Close the service opening in the shoulder of a hollow cast robot arm, and give a hose clamp something to stand on. The opening is 286 mm across, in a flat rim 332 mm outside, with six M6 threads on a 310 mm circle, the first at 30° from the arm's length. From the opening's centre, the clamp's two M8 screws stand 64 mm along the arm, at 67 mm to one side and 33 mm to the other, and reach 8 mm below the cover's outer face. A 72 mm conduit tugs at the clamp 51 mm above that face as the arm swings. Nobody can reach behind the cover to hold a nut. Slurry may splash it. Sixty a year.

With no access from behind, the clamp's screws need threads in the cover itself. That sets the thickness: S235 plate of 7.94 mm gives M8 a full diameter of thread, and the screws end flush inside. A thin sheet would close the opening as well but could not hold them.

The outline is a plain disc of 328 mm. It overlaps the 286 mm opening by 21 mm all round and stays just inside the rim's edge. Six 6.6 mm holes on the 310 mm circle leave 5.7 mm of metal to the edge. Disc and holes are laser-cut in one go, and the two M8 threads, 100 mm apart, are tapped afterwards.

The part in CadQuery (millimetres):

```python
"""Shoulder cover. The opening's centre is the origin and x runs along the arm; the outer face lies on z = 0 and looks toward -z."""

import cadquery as cq

CLEAR = {6: 6.6}
OPENING = 286
COVER_T, CLAMP_BOLT = 7.94, 50
LINK_CLAMP = (64, 17)
CLAMP_THREAD = 8

result = (
    cq.Workplane("XY")
    .circle((OPENING + 42) / 2)
    .polarArray((OPENING + 24) / 2, 30, 360, 6)
    .circle(CLEAR[6] / 2)
    .pushPoints([(LINK_CLAMP[0], LINK_CLAMP[1] + v) for v in (-CLAMP_BOLT, CLAMP_BOLT)])
    .circle(CLAMP_THREAD / 2)
    .extrude(COVER_T)
)
```
